You are designing a compound gear for a small toy gearbox. Heights run along its own axis from the gearbox's middle plane.

It spins on a fixed 2 mm steel pin, between a boss that ends at 2.0 mm and the next gear on the same pin, which starts at 7.0 mm. Up to 4.3 mm height, parts of the case begin 10.3 mm from the axis.

- Input: a 24-tooth gear, 15.5 mm away, which passes heights from 2.2 to 3.6 mm.
- Output: a 37-tooth wheel between 4.5 and 6.1 mm, 11.75 mm away, with its profile shifted inward by 0.3 module.

All teeth are module 0.5 at 20°. The gear turns at up to 2,400 rpm and passes on 5.6 mN m when the robot is held. Greased, closed case. Quantity: 40,000 a year.

The centre distances settle the teeth: 15.5 mm with 24 teeth asks for 38, and 11.75 mm with 37 asks for 10. The small gear is shifted outward by 0.3 module, to suit its mate and thicken its roots.

The wheel is 1.4 mm thick, from 2.2 to 3.6 mm, and its tips reach 10 mm, so they clear the case by 0.3 mm. The small gear runs on to 6.8 mm. That leaves 0.2 mm of float at each end.

Its teeth carry 5.6 / 2.5 = 2.2 N over 1.6 mm. With a form factor of 0.3 that is about 9 MPa, low for acetal, which also runs well on a steel pin. The bore is 2.15 mm, with 0.95 mm of wall under the tooth roots.

Both sets of teeth are moulded in one half of the tool, so they stay in line. The gate's mark lies in a dimple 0.5 mm deep in the wheel's face, where it can't rub.

The part in CadQuery (millimetres):

```python
"""Second gear."""

import math
import cadquery as cq

MODULE, PRESSURE, BACKLASH = 0.5, 20, 0.08
WIDE_PAIR, FAST_PAIR = (24, 38), (10, 37)  # teeth of pinion and wheel
SHIFT = 0.3  # profile shift of the small pinions
GEAR_PIN_D = 2
PIN_PLAY = 0.15
LAYERS = ((2.2, 3.6), (4.5, 6.1), (7, 9.6), (10.3, 13.5))  # faces of the four wheels along z; with all float taken up they stay 0.3 apart
GEAR_FLOAT = 0.2
GEAR_GATE_R, GATE_DIMPLE = 3.5, (2.4, 0.5)  # the gate's mark lies sunk in the wheel's face


def involute(angle):
    return math.tan(angle) - angle


def half_tooth(teeth, shift, radius):
    """Half the angle that an involute tooth spans at this radius, in radians."""
    pressure, pitch_r = math.radians(PRESSURE), MODULE * teeth / 2
    thickness = MODULE * (math.pi / 2 + 2 * shift * math.tan(pressure)) - BACKLASH / 2
    return thickness / (2 * pitch_r) + involute(pressure) - involute(math.acos(min(1, pitch_r * math.cos(pressure) / radius)))


def spur_teeth(teeth, z0, z1, shift=0):
    """An involute gear between two heights, with a tooth toward +x."""
    pitch_r, step = MODULE * teeth / 2, 2 * math.pi / teeth
    tip, root = pitch_r + MODULE * (1 + shift), pitch_r - MODULE * (1.25 - shift)
    base = pitch_r * math.cos(math.radians(PRESSURE))
    middle = (base + tip) / 2
    foot, waist, crest = [half_tooth(teeth, shift, r) for r in (base, middle, tip)]

    def at(r, a):
        return r * math.cos(a), r * math.sin(a)

    outline = cq.Workplane("XY", origin=(0, 0, z0)).moveTo(*at(root, foot - step))
    for k in range(teeth):
        a = k * step
        outline = (
            outline.lineTo(*at(root, a - foot))
            .lineTo(*at(base, a - foot))
            .threePointArc(at(middle, a - waist), at(tip, a - crest))
            .lineTo(*at(tip, a + crest))
            .threePointArc(at(middle, a + waist), at(base, a + foot))
            .lineTo(*at(root, a + foot))
        )
    return outline.close().extrude(z1 - z0)


def pin_bore(low, high):
    """Running bore of a cluster gear, with a lead-in at both ends."""
    r = (GEAR_PIN_D + PIN_PLAY) / 2
    return (
        cq.Workplane("XZ")
        .polyline([(0, low), (r + 0.2, low), (r, low + 0.2), (r, high - 0.2), (r + 0.2, high), (0, high)])
        .close()
        .revolve(360, (0, 0, 0), (0, 1, 0))
    )


def gate_dimple(face):
    return cq.Workplane("XY", origin=(GEAR_GATE_R, 0, face)).circle(GATE_DIMPLE[0] / 2).extrude(GATE_DIMPLE[1])


top = LAYERS[2][0] - GEAR_FLOAT
result = (
    spur_teeth(WIDE_PAIR[1], *LAYERS[0])
    .union(spur_teeth(FAST_PAIR[0], LAYERS[0][1], top, SHIFT))
    .cut(pin_bore(LAYERS[0][0], top))
    .cut(gate_dimple(LAYERS[0][0]))
)
```
